Wall that holds liquid gel over a power circuit and carries seven driver terminals. Origin: middle of the baseplate's underside; mm.

- Stands on the plate at z = 3, round circuits 52 x 161.5; gel to z = 16.5, swelling 1.
- Cover leaves 84 x 167.6, but 57.4 wide within 7.8 of y = 0, ±39, ±78; terminal openings span x = ±26.6 to ±41.8, and in y reach 5.6 past their end screws.
- M4 screws: x = -36.8, y = -64, -53, 14, 25; x = 36.8, y = -64, -53, -14. Square nuts 7 x 3.2, tops at z = 24.8; tips reach z = 19; 2 N·m.
- Terminals: 1 x 8.2 strips upright at x = ±28.3; tails 4 wide reach x = ±23 at z = 7.9 to 8.9, backed for wire bonding. Wires below reach z = 5.9.
- Two 3 mm plate holes locate it: -29.4 / -25.5, 29.4 / 58.5.
- 3 mm screws clamp it at x = ±36.5, y = -25.5 and 58.5, under bosses at z = 5.
- 50,000 a year.

Seven terminals must be fixed, insulated and sealed against liquid gel. Moulding the frame round them does all three, and glass-filled flame-retardant polyamide is stiff enough for the nuts.

The dam is 56.6 x 166.8 mm outside with a 1.8 mm wall, and reaches z = 18.5, 2 mm above the gel. A rebate inside its foot, 0.7 x 0.5 mm, holds sealing adhesive.

Four towers rise to z = 24.2. Square pockets, 7.25 mm wide, stop the nuts turning, and closed wells to z = 17.5 take the screw tips. The towers are cored from below to keep walls even.

A ledge under each tail backs it for bonding. Its underside at z = 6.4 clears the wires by 0.5 mm.

Two 2.85 mm pegs locate the frame, and four 2 mm thick ears pass the clamping screws. Walls have 1° draft, and the mould parts at the foot.

The model, in build123d:

```python
"""Frame."""

from math import radians, tan
from build123d import *

BASE_T = 3
HOLE_X = 36.5
CASE_SCREWS = [(side, y) for side in (-1, 1) for y in (-25.5, 58.5)]  # side and y of each clamping screw
CLEAR_D = 3.4
EAR_W, EAR_Z = 8, 5
PEGS = CASE_SCREWS[::3]
PEG_X = 29.4
PEG_D = 2.85
PEG_Z = 1
CASE_W = 89
CASE_R = 2
EDGE_R = 0.7
DRAFT = 1
PLAY = 0.25
RIM_MARGIN = 8.2
RIM_R = 0.3
BAR_T = 2
BAR_R = 1.6
SIGNAL_X, SIGNAL_Z, SIGNAL_W, SIGNAL_T, SIGNAL_R, SIGNAL_HOLE = 36.8, 26, 8.2, 1, 1, 4.5
SIGNAL_LEG_X, SIGNAL_TIP_X, SIGNAL_TIP_R, WINDOW_W, WINDOW_L, SILL_Z = 28.3, 41.3, 2, 3, 3.2, 24.6
PADS = [(-1, [-64, -53]), (1, [-64, -53]), (1, [-14]), (-1, [14, 25])]  # lower gate, upper gate, collector, sensor
SIGNALS = [(side, y) for side, ys in PADS for y in ys]
TAIL_W, TAIL_X, TAIL_Z, WAIST_Z = 4, 23, 8.9, 12  # the tail is bent inward as a pad for a bond wire
M4_FLATS = 7
M4_Z = 21.6
M4_WELL_D, M4_WELL_Z = 4.6, 17.5
TOWER_X, TOWER_OUT_X, TOWER_MARGIN, TOWER_Z = 26.8, 41.6, 5.4, 24.2
FRAME_W, FRAME_L, FRAME_Z, FRAME_WALL, TOWER_WALL = 56.6, 166.8, 18.5, 1.8, 1.4
BEAD_W, BEAD_H = 0.7, 0.5  # rebate for the adhesive
LEDGE_Z, LEDGE_MARGIN = 6.4, 0.6  # a ledge under each signal terminal's tail
UP = (Align.CENTER, Align.CENTER, Align.MIN)


def lean(height):
    """How far a drafted wall moves in over this height."""
    return height * tan(radians(DRAFT))


def span(ys, margin):
    """From a margin before the first place to a margin past the last."""
    return ys[0] - margin, ys[-1] + margin


def block(xs, ys, zs, radius=0, taper=DRAFT):
    """A drafted block; xs and ys are its sides at the first of zs."""
    with BuildPart() as prism:
        with BuildSketch(Plane.XY.offset(zs[0])) as plan:
            with Locations((sum(xs) / 2, sum(ys) / 2)):
                Rectangle(abs(xs[1] - xs[0]), ys[1] - ys[0])
            if radius:
                fillet(plan.vertices(), radius)
        extrude(amount=zs[1] - zs[0])
        if taper:
            walls = prism.faces() - prism.faces().filter_by(Plane.XY)
            draft(walls, Plane.XY.offset(zs[0]), taper if zs[1] > zs[0] else -taper)
    return prism.part


def ledge_room(side, y, z):
    """The room over a signal terminal's ledge, from z up."""
    xs = side * (TAIL_X - LEDGE_MARGIN), side * (FRAME_W / 2 - FRAME_WALL + lean(FRAME_Z - TAIL_Z))
    return block(xs, span([y], TAIL_W / 2 + LEDGE_MARGIN), (FRAME_Z, z))


def frame_hollow():
    """All that is cored out of the frame from below."""
    inner_x, outer_x = SIGNAL_LEG_X + SIGNAL_T / 2 + TOWER_WALL, TOWER_OUT_X + lean(TOWER_Z) - FRAME_WALL
    pocket_x, boss = SIGNAL_X - M4_FLATS / 2 - TOWER_WALL, M4_WELL_D / 2 + FRAME_WALL
    with BuildPart() as hollow:
        for side, ys in PADS:
            inside = span(ys, TOWER_MARGIN - TOWER_WALL)
            add(block((side * inner_x, side * outer_x), inside, (BASE_T, TOWER_Z - FRAME_WALL), EDGE_R))
            under_nuts = block((side * pocket_x, side * CASE_W / 2), span(ys, RIM_MARGIN), (TOWER_Z, M4_Z - TOWER_WALL))
            add(under_nuts, mode=Mode.SUBTRACT)
        add(block(span([0], FRAME_W / 2 - FRAME_WALL), span([0], FRAME_L / 2 - FRAME_WALL), (BASE_T, FRAME_Z), EDGE_R))
        land = FRAME_WALL - BEAD_W
        add(block(span([0], FRAME_W / 2 - land), span([0], FRAME_L / 2 - land), (BASE_T, BASE_T + BEAD_H), land))
        for side, y in SIGNALS:  # a boss round the screw's well, a ledge for the tail
            xs = side * (SIGNAL_X - boss), side * CASE_W / 2
            add(block(xs, span([y], boss), (M4_Z, M4_WELL_Z - FRAME_WALL)), mode=Mode.SUBTRACT)
            add(ledge_room(side, y, LEDGE_Z), mode=Mode.SUBTRACT)
    return hollow.part


def upright_terminals():
    """The signal terminals as they stand in the frame's mould."""
    blank = make_signal_terminal(folded=False)
    return [place * blank for place in signal_places()]


def frame_body():
    with BuildPart() as frame:
        add(block(span([0], FRAME_W / 2), span([0], FRAME_L / 2), (BASE_T, FRAME_Z), CASE_R))
        for side, ys in PADS:
            tower = block((side * TOWER_X, side * TOWER_OUT_X), span(ys, TOWER_MARGIN), (TOWER_Z, BASE_T), EDGE_R, -DRAFT)
            add(tower.fillet(RIM_R, tower.edges().group_by(Axis.Z)[-1]))
        for side, y in CASE_SCREWS:  # ears, clamped under the cover's bosses
            add(block((side * TOWER_X, side * (HOLE_X + EAR_W / 2)), span([y], EAR_W / 2), (BASE_T, EAR_Z), EDGE_R))
            with Locations((side * HOLE_X, y, EAR_Z)):
                Hole(CLEAR_D / 2)
        with Locations([(side * PEG_X, y, PEG_Z) for side, y in PEGS]):
            Cylinder(PEG_D / 2, BASE_T - PEG_Z, align=UP)
        chamfer(frame.edges().group_by(Axis.Z)[0], PLAY)
        add(frame_hollow(), mode=Mode.SUBTRACT)
        for side, y in SIGNALS:  # the top of the ledge, the nut's pocket, the screw's well
            pocket = (M4_FLATS + PLAY) / 2
            add(ledge_room(side, y, TAIL_Z - SIGNAL_T), mode=Mode.SUBTRACT)
            add(block(span([side * SIGNAL_X], pocket), span([y], pocket), (M4_Z, TOWER_Z), taper=-DRAFT), mode=Mode.SUBTRACT)
            with Locations((side * SIGNAL_X, y, M4_WELL_Z)):
                Cone(M4_WELL_D / 2, M4_WELL_D / 2 + lean(M4_Z - M4_WELL_Z), M4_Z - M4_WELL_Z, align=UP, mode=Mode.SUBTRACT)
    return frame.part


def bent_strip(path, width, thickness=BAR_T, radius=BAR_R):
    """Strip bent along a middle line of (x, z)."""
    with BuildPart() as strip:
        with BuildSketch(Plane.XZ):
            with BuildLine():
                FilletPolyline(path, radius=radius + thickness / 2)
            trace(line_width=thickness)
        extrude(amount=width / 2, both=True)
    return strip.part


def signal_places():
    return [Pos(side * SIGNAL_X, y) * Rot(Z=90 - 90 * side) for side, y in SIGNALS]


def unfolded_z(x):
    """The height at which the place x of a signal tab stands before the tab is folded."""
    return SIGNAL_Z - SIGNAL_T / 2 + (radians(90) - 2) * (SIGNAL_R + SIGNAL_T / 2) + x - SIGNAL_LEG_X


def make_signal_terminal(folded=True):
    """Moulded into the frame upright, then folded over its nut; z is the screw's axis."""
    leg, low, high = SIGNAL_LEG_X - SIGNAL_X, TAIL_Z - SIGNAL_T / 2, SIGNAL_Z - SIGNAL_T / 2
    tip = (SIGNAL_TIP_X - SIGNAL_X, high) if folded else (leg, unfolded_z(SIGNAL_TIP_X))
    lintel = unfolded_z(SIGNAL_LEG_X - SIGNAL_T / 2 + WINDOW_L)
    with BuildPart() as terminal:
        add(bent_strip([(TAIL_X - SIGNAL_X, low), (leg, low)] + [(leg, high)] * folded + [tip], SIGNAL_W, SIGNAL_T, SIGNAL_R))
        fillet([terminal.edges().sort_by_distance((tip[0], y, tip[1]))[0] for y in span([0], SIGNAL_W / 2)], SIGNAL_TIP_R)
        with Locations([(leg, y) for y in span([0], TAIL_W)]):  # the narrow tail
            Box(2 * SIGNAL_W, TAIL_W, WAIST_Z, align=UP, mode=Mode.SUBTRACT)
        with Locations((leg - SIGNAL_T / 2, 0, SILL_Z)):  # window through the fold
            Box(2 * WINDOW_L, WINDOW_W, lintel - SILL_Z, align=UP, mode=Mode.SUBTRACT)
        with Locations(Pos(Z=high) if folded else Pos(leg, 0, unfolded_z(SIGNAL_X)) * Rot(Y=90)):
            Hole(SIGNAL_HOLE / 2)
    return terminal.part


with BuildPart() as frame:
    add(frame_body())
    add(upright_terminals(), mode=Mode.SUBTRACT)

result = frame.part
```
